The platform is the small moving plate that joins a picking robot's forearms to its gripper. The datum is the middle of its top face; x is across the belt, y front to back with the front negative.
- On top, two wrist pins at x = ±86, 44 mm long, lying along y on flats 12 mm wide. Each has M5 threads at y = ±10 and 4 mm dowel holes at y = ±17.
- On top, a rod lug with its dowel hole at x = 25.7, y = -5, and M5 threads 10 mm to each side in x.
- Below, two upright plates, 90 mm long and 8 mm thick, at y = ±16, with M4 threads in their top edges at x = 0 and ±37.5.
- The wrist axes must stay parallel after any rebuild.
- Gripper and load weigh about 7.5 kg; the peak is 270 N, at times nearly all on one wrist.
- Every gram is accelerated; 40 a year.

Bending is mild. If one wrist carries all 270 N, the moment at the gripper's outer screws is 270 × 48.5 mm = 13 N m. Across the grooves and the screw holes there, one of the lug's among them, a plate 44 × 8 mm then sees about 45 MPa. So 8 mm of 6061-T6 is enough, and it gives the dowels a good length to hold in.

The outline is a plain rectangle, 188 × 44 mm. It reaches 2 mm past the wrist pins' flats and matches their length.

Location matters more than strength. Two dowels under each pin, 34 mm apart, fix its direction, and one more places the lug. Their holes are reamed 0.02 mm under size so that the dowels stay in the platform. The upright plates sit in grooves 1 mm deep and 8.1 mm wide, which take front-to-back load off the M4 screws. Load across the belt is held by friction: six screws at 2 kN each and a friction of 0.15 hold 1.8 kN.

Grooves, screw holes and dowel holes are all milled from below in one set-up, so the wrist axes and the gripper share one reference. Only the dowel holes' lead-ins are cut afterwards from above; they locate nothing.

The part in OpenSCAD (millimetres):

```openscad
// Platform. z = 0 is the height of the wrist axes, 8 above the top face; x and y are the brief's.

$fn = 96;
eps = 0.01;

WRIST_SPAN = 172;
CRANK_L = 65;
CRANK_ANGLE = 68;  // both crank arms; the upper one stands at this angle, the inner one 90 further on
SIDES = [-1, 1];
LEAD_IN = 0.4;  // chamfer on seats, pilots and shaft ends
DOWEL_PRESS = 0.02;  // undersize reamer in the piece that keeps the dowel
CLEARANCE_4 = 4.5;
CLEARANCE_5 = 5.5;
EYE_WASHER_T = 1.6;  // ISO 7089
PLATE_T = 12;
FLANGE_OUT = 14;
HUB_T = 10;
ARM_T = 12;
BEARING_W = 5;  // 6801-2RS
WRIST_L = 44;
WRIST_FLAT = 8;
FOOT_SCREWS = 20;
DOWEL_D = 4;
WRIST_DOWELS = 34;  // two under each pin keep the wrist axes parallel
BLOCK_T = 24;
SEAT_DEPTH = 5.5;
TUBE_SPAN = 70;
CRANK_BEARING_W = 15.9;  // 3202-2RS, double-row angular contact, as the rods pull in front of it
CRANK_GAP = 1;
CRANK_SPACER_L = 4;
CRANK_EYE_L = 12;
EYE_SPACER_L = 13;
BALL_W = 12;
LUG_T = 12;
LUG_BOSS_L = 16;
PLATFORM_L = 188;
PLATFORM_W = WRIST_L;
PLATFORM_T = 8;
PLATFORM_R = 3;
GROOVE = 1;  // locating grooves
GROOVE_PLAY = 0.1;
WINDOW_PLATE_L = 90;
WINDOW_PLATE_T = 8;
WINDOW_PLATE_Y = 16;
TOOL_SCREW_X = 37.5;
FLANGE_Y = PLATE_T - FLANGE_OUT;
ARM_Y = FLANGE_Y - HUB_T;  // the arms' backs
CRANK_Y = ARM_Y - ARM_T - CRANK_GAP;
BLOCK_SPACER_L = BLOCK_T - 2 * SEAT_DEPTH;
STACK = BLOCK_SPACER_L + 2 * BEARING_W;  // over a block's two inner rings
FRONT_Y = CRANK_Y - CRANK_BEARING_W - CRANK_SPACER_L - STACK / 2;
MID_Y = FRONT_Y + TUBE_SPAN / 2;
LONG_ROD_Y = CRANK_Y - CRANK_EYE_L - EYE_SPACER_L - BALL_W / 2;
LUG_Y = LONG_ROD_Y + BALL_W / 2 + EYE_WASHER_T + LUG_BOSS_L + LUG_T - MID_Y;  // the lug's back, from the platform's middle
PLATFORM_Z = -WRIST_FLAT - PLATFORM_T;  // its underside

function polar(radius, angle) = [radius * cos(angle), radius * sin(angle)];

function corners(width, height) =
    [for (i = SIDES, j = SIDES) [i * width / 2, j * height / 2]];

INNER_PIN = polar(CRANK_L, CRANK_ANGLE + 90);
LUG_FOOT = [WRIST_SPAN / 2 + INNER_PIN[0], LUG_Y - LUG_T / 2];
PLATFORM_DOWELS = concat(corners(WRIST_SPAN, WRIST_DOWELS), [LUG_FOOT]);
FOOT_HOLES = concat(
    corners(WRIST_SPAN, FOOT_SCREWS),
    [for (side = SIDES) [LUG_FOOT[0] + side * FOOT_SCREWS / 2, LUG_FOOT[1]]]
);
TOOL_XS = [-TOOL_SCREW_X, 0, TOOL_SCREW_X];
TOOL_HOLES = [for (side = SIDES, x = TOOL_XS) [x, side * WINDOW_PLATE_Y]];

// A through bore with a lead-in.
module seat(d, depth) {
    rotate_extrude()
        polygon([
            [0, eps],
            [d / 2 + LEAD_IN, eps],
            [d / 2 + LEAD_IN, 0],
            [d / 2, -LEAD_IN],
            [d / 2, -depth - eps],
            [0, -depth - eps]
        ]);
}

module hole(d) {
    translate([0, 0, -PLATFORM_T - eps])
        cylinder(d = d, h = PLATFORM_T + 2 * eps);
}

module on_top(spots, z) {
    for (spot = spots)
        translate([spot[0], spot[1], z])
            children();
}

module platform_outline() {
    offset(r = PLATFORM_R)
        square([PLATFORM_L - 2 * PLATFORM_R, PLATFORM_W - 2 * PLATFORM_R], center = true);
}

module platform_grooves() {
    for (side = SIDES)
        hull()
            for (end = SIDES)
                translate([end * WINDOW_PLATE_L / 2, side * WINDOW_PLATE_Y])
                    circle(d = WINDOW_PLATE_T + GROOVE_PLAY);
}

module platform() {
    difference() {
        translate([0, 0, PLATFORM_Z])
            linear_extrude(PLATFORM_T)
                platform_outline();
        translate([0, 0, PLATFORM_Z - eps])
            linear_extrude(GROOVE + eps)
                platform_grooves();
        on_top(TOOL_HOLES, -WRIST_FLAT)
            hole(CLEARANCE_4);
        on_top(FOOT_HOLES, -WRIST_FLAT)
            hole(CLEARANCE_5);
        on_top(PLATFORM_DOWELS, -WRIST_FLAT)
            seat(DOWEL_D - DOWEL_PRESS, PLATFORM_T);
    }
}

platform();
```
